A driven wheel of an indoor vehicle needs its axle; 80 are needed a year. It joins the wheel to a bevel crown wheel and turns in two taper roller bearings. All distances run inward from the wheel's seating face.

- Wheel: 40 mm centre bore, 6 mm thick there, six 11 mm holes on an 80 mm circle, flat seat to 120 mm across.
- Housing: begins at 12 mm.
- Lip seal for a 45 mm shaft: 12 to 20 mm.
- Bearings, 35 mm bore: 22 to 40 mm and 70 to 88 mm, with a loose spacer between their inner rings.
- Crown wheel, 32 mm bore with two 10 mm keyways: 88.5 to 119 mm, with a 0.5 mm shim between it and the bearing. It must be clamped endways, together with the bearings.
- Loads: 340 Nm peak, reversing; 4 kN upward at 29 mm; 2 kN sideways at a radius of 130 mm.
- Grease inside, dust and drips outside.

Every surface that matters is round and on one axis, so I turn the axle from heat-treated 42CrMo4. Diameters fall from the wheel inward, 45, 35 and 32 mm, so seal, bearings and crown wheel all go on from one end.

The flange is 104 mm across and 10 mm thick, which leaves 2 mm to the housing. Its six M10 threads run right through, and a short 39.95 mm pilot centres the wheel. The side force bends the 35 mm seat with 2 kN x 130 mm = 260 Nm, and the upward load can add 4 kN x 7 mm = 28 Nm: about 68 MPa.

The crown wheel sits with 0.03 mm of interference and two keys. At 340 Nm each key's flank in the shaft sees roughly 110 MPa; a single key would see twice that. An M12 thread in the end clamps crown wheel, bearings and spacer against the 45 mm shoulder.

The seal's track is hardened, then ground in line with the seats.

The part in CadQuery (millimetres):

```python
"""Axle. The wheel's seating face lies at z = 74, and inward is toward -z."""

import cadquery as cq

DOWN = (0, 0, -1)
PITCH = {3: 0.5, 4: 0.7, 5: 0.8, 6: 1, 8: 1.25, 10: 1.5, 12: 1.75}
TIGHT = 0.02
CROWN_BORE = 32
AXLE_D = 35
AXLE_BEARING = (35, 62, 18)
AXLE_SEATS = (-14, 34)
CROWN_END = -45
CROWN_GRIP = 0.03
KEY_L = 28
HUB_X = 74
HUB_D = 104
WHEEL_CIRCLE = 80


def tapped(body, seat, d, depth):
    """Blind threads: the tap drill goes four pitches further."""
    body = body.copyWorkplane(cq.Workplane(seat)).circle(d / 2).cutBlind(-depth)
    drill = round(d - PITCH[d], 1)
    return body.copyWorkplane(cq.Workplane(seat)).circle(drill / 2).cutBlind(-depth - 4 * PITCH[d])


AXLE_END = CROWN_END + 0.5
KEY_END = AXLE_END + KEY_L

crown_r = (CROWN_BORE + CROWN_GRIP) / 2
seat_r = (AXLE_D + TIGHT) / 2
seat_start = AXLE_SEATS[0] + 1
seat_end = AXLE_SEATS[1] + AXLE_BEARING[2]
hub_r = HUB_D / 2
spigot_r = 39.95 / 2

axle = (
    cq.Workplane("XZ")
    .polyline([
        (0, AXLE_END),
        (crown_r - 0.5, AXLE_END), (crown_r, AXLE_END + 0.5),
        (crown_r, seat_start),
        (seat_r - 0.5, seat_start), (seat_r, seat_start + 0.5),
        (seat_r, seat_end),
        (45 / 2 - 1, seat_end), (45 / 2, seat_end + 1),
        (45 / 2, HUB_X - 10),
        (hub_r - 0.5, HUB_X - 10), (hub_r, HUB_X - 9.5),
        (hub_r, HUB_X - 0.5), (hub_r - 0.5, HUB_X),
        (spigot_r, HUB_X),
        (spigot_r, HUB_X + 5), (spigot_r - 1, HUB_X + 6),
        (0, HUB_X + 6),
    ])
    .close()
    .revolve(360, (0, 0, 0), (0, 1, 0))
)

axle = (
    axle.copyWorkplane(cq.Workplane("XY", origin=(0, 0, HUB_X)))
    .polarArray(WHEEL_CIRCLE / 2, 0, 360, 6)
    .circle(10 / 2)
    .cutBlind(-10)
)
axle = tapped(axle, cq.Plane(origin=(0, 0, AXLE_END), xDir=(1, 0, 0), normal=DOWN), 12, 26)

key = (
    cq.Workplane("YZ", origin=(CROWN_BORE / 2 - 5, 0, 0))
    .moveTo(-5, AXLE_END - 1)
    .lineTo(5, AXLE_END - 1)
    .lineTo(5, KEY_END - 5)
    .threePointArc((0, KEY_END), (-5, KEY_END - 5))
    .close()
    .extrude(CROWN_BORE / 2 + 5)
)
axle = axle.cut(key).cut(key.rotate((0, 0, 0), (0, 0, 1), 180))

result = axle
```
